- Both ends of an open timing belt meet at a toothed plate under a carriage. This part keeps their teeth in the plate's grooves.
- Datum: x along the belt from the plate's middle, y = 0 at the belt's smooth back, z down from the plate's top face.
- Toothed plate: 38 mm long, 17 mm deep, y −10.8 to −1.2 (3 mm belt) or −0.6 (2 mm belt). It has M3 threads underneath at x ±7, y −6.5. One design must serve both belts.
- Belt: 15 mm wide, pushed in from above, lower edge 17 mm down.
- Clear of: a fixed floor 21.5 mm down, guide blocks from y 4.1, the returning belt from y −12.
- Each belt end pulls with up to 300 N; the plate takes that pull.
- Two screws from above hold the plate to the carriage, and a dowel in its top stands 1.8 mm into the carriage. For a belt change, plate and clamp must come off together, downwards until the dowel is out of the carriage and then out along the belt between the guide blocks, with the carriage in place.
- 1,200 a year.

A belt end can slip only if its teeth climb out of their grooves. The clamp stops that with a plain wall at the belt's back. Between wall and plate there is just the thickness of the belt's back, 1.2 or 0.6 mm, so the teeth can't leave. The wall lies at y = 0 for both belts, so one part serves both.

The section is an L, milled from 6061-T6 bar and 38 mm long like the plate. The wall is 3 mm thick and stays 1.1 mm from the guide blocks. The floor is 2.5 mm thick; it carries the belt's lower edge and clears the fixed floor by 2 mm, which lets plate and clamp drop the 1.8 mm that draws the dowel out of the carriage. Two countersunk M3 screws hold it from below, with their heads flush.

If half the pull, 150 N, pressed outwards at the belt's middle, that end's half of the wall would see 150 x 7.5 / (19 x 3² / 6) = 39 MPa. The floor is the weaker place: across a countersink, with the lever taken to the middle of its thickness, it would see 150 x 8.75 / ((19 − 6.72) x 2.5² / 6) = 103 MPa. 6061-T6 yields at about 240 MPa, so both hold.

A small chamfer on the wall's top edge leads the belt in.

The model, in CadQuery:

```python
"""Belt clamp."""

import cadquery as cq

CLEAR = {3: 3.4, 4: 4.5, 5: 5.5, 6: 6.6, 8: 9}
COUNTERSINK = {3: 6.72, 4: 8.96}  # ISO 10642
LEAD_IN = 0.5
SEAM = 0.5
CLAMP_L, CLAMP_H, CLAMP_OUT, CLAMP_IN, CLAMP_DEEP = 38, 19.5, 3, 10.8, 17
CLAMP_V = -6.5
KEEPER_SCREWS = [(-7, CLAMP_V), (7, CLAMP_V)]


def make_belt_clamp():
    """Screwed under the toothed plate, its wall at y = 0 backs both ends of the belt, which are pushed in from above: the slot is too narrow for their teeth to leave the grooves.
    With the carriage's screws out of the plate, clamp and plate drop until the plate's dowel is out of the carriage, and pass between the guide blocks, so the carriage stays on for a belt change.
    Here z points up from the plate's top face, so depths are negative."""
    return (
        cq.Workplane("YZ")
        .polyline([
            (-CLAMP_IN, -CLAMP_H),
            (CLAMP_OUT, -CLAMP_H),
            (CLAMP_OUT, -SEAM),
            (LEAD_IN, -SEAM),
            (0, -SEAM - LEAD_IN),
            (0, -CLAMP_DEEP),
            (-CLAMP_IN, -CLAMP_DEEP),
        ])
        .close()
        .extrude(CLAMP_L / 2, both=True)
        .faces("<Z")
        .workplane(origin=(0, 0, -CLAMP_H))
        .pushPoints([(x, -y) for x, y in KEEPER_SCREWS])  # seen from below, y is reversed
        .cskHole(CLEAR[3], COUNTERSINK[3], 90)
    )


result = make_belt_clamp()
```
